Two thin leads, a sleeved bundle about 8 mm thick, cross the open space behind an alternator's winding, right above the turning rotor. Give them a fixed point at the top of the barrel, where an ordinary cable tie can hold them.

Radii are from the shaft axis, lengths forward from the barrel's rear end. The barrel's bore has a radius of 306 mm. A ring with a bore radius of 265 mm fills its last 20 mm, and the leads go on to the rear through that ring. From 90 mm on, the barrel has a window. Below turns a disc of 135 mm radius; keep the leads at least 100 mm from it.

The leads weigh next to nothing, but the engine shakes them at 25 Hz for years. Cooling air, at times damp, flows along the shaft here. One per machine, 500 a year.

The leads must hang low enough to pass through the ring and high enough to stay off the disc. A tab 50 mm long, hung from the top of the barrel, ends at radius 256 mm. Tied under its tip, the bundle runs at about 252 mm: 9 mm inside the ring's bore and 113 mm from the disc.

The tab sits 55 mm ahead of the barrel's end, on the solid strip between ring and window. It is 20 x 5 mm flat bar of S235, sawn, drilled, welded in and painted with the frame. With so little load, a bought clip on a screw would only add something that can shake loose.

Its 20 mm side lies along the shaft. The leads rest against that length, and only the 5 mm edge stands in the air stream. The eye is 6 mm wide and goes through crosswise, 8 mm from the tip, so the tie loops round tip and leads together. Deburring keeps the eye's rim from cutting the tie.

CAD program (CadQuery, mm):

```python
"""Lead anchor.

The origin is the middle of the welded end, on the barrel's bore: 306 above the shaft axis, 55 ahead of the barrel's rear end.
x runs along the shaft and z points up, so the tab hangs toward -z.
"""

import cadquery as cq

ANCHOR_W = 20
ANCHOR_T = 5
ANCHOR_L = 50
TIE_HOLE_D = 6
TIE_HOLE_IN = 8

result = (
    cq.Workplane("XY")
    .box(ANCHOR_W, ANCHOR_T, ANCHOR_L)
    .translate((0, 0, -ANCHOR_L / 2))
    .cut(
        cq.Workplane("XZ", origin=(0, 0, TIE_HOLE_IN - ANCHOR_L))
        .circle(TIE_HOLE_D / 2)
        .extrude(ANCHOR_T, both=True)
    )
)
```
